When a kiosk's glazed room is levelled or a castor changed, a jack lifts one end of it at a time, with half of its 450 kg on a single point. The lifting point is under a steel sill of 45 mm square tube, 3 mm wall and 4 mm outer corners, whose underside is 100 mm above the floor, and whatever is added there must leave at least 85 mm for the jack and not stand out beyond the tube's sides. It gets wet when the floor is mopped, and 200 are needed a year.

The load is 225 × 9.81 = 2.2 kN. A jack's head can be smaller than the tube and would press on the middle of a 3 mm wall. I put a plate between them to spread the load toward the side walls.

It is laser cut from 8 mm mild steel, welded on and coated with the frame. For the same width, 8 mm has (8 / 3)² = 7 times the bending strength of the tube's wall, and it still leaves 92 mm for the jack.

The plate is 62 mm along the tube and 40 mm across. That leaves 2.5 mm on each side for a weld run beside the tube's rounded corner, inside the 45 mm width. Over the whole face the pressure is only 2,200 / (62 × 40) = 0.9 MPa. The corners have a 5 mm radius, so they don't catch hands or mops. There are no holes.

CAD program (CadQuery, mm):

```python
"""Jack pad."""

import cadquery as cq

PLATE_T = 8
JACK_PAD = (62, 40)

result = (
    cq.Workplane("XY")
    .box(JACK_PAD[0], JACK_PAD[1], PLATE_T, centered=(True, True, False))
    .edges("|Z")
    .fillet(5)
)
```
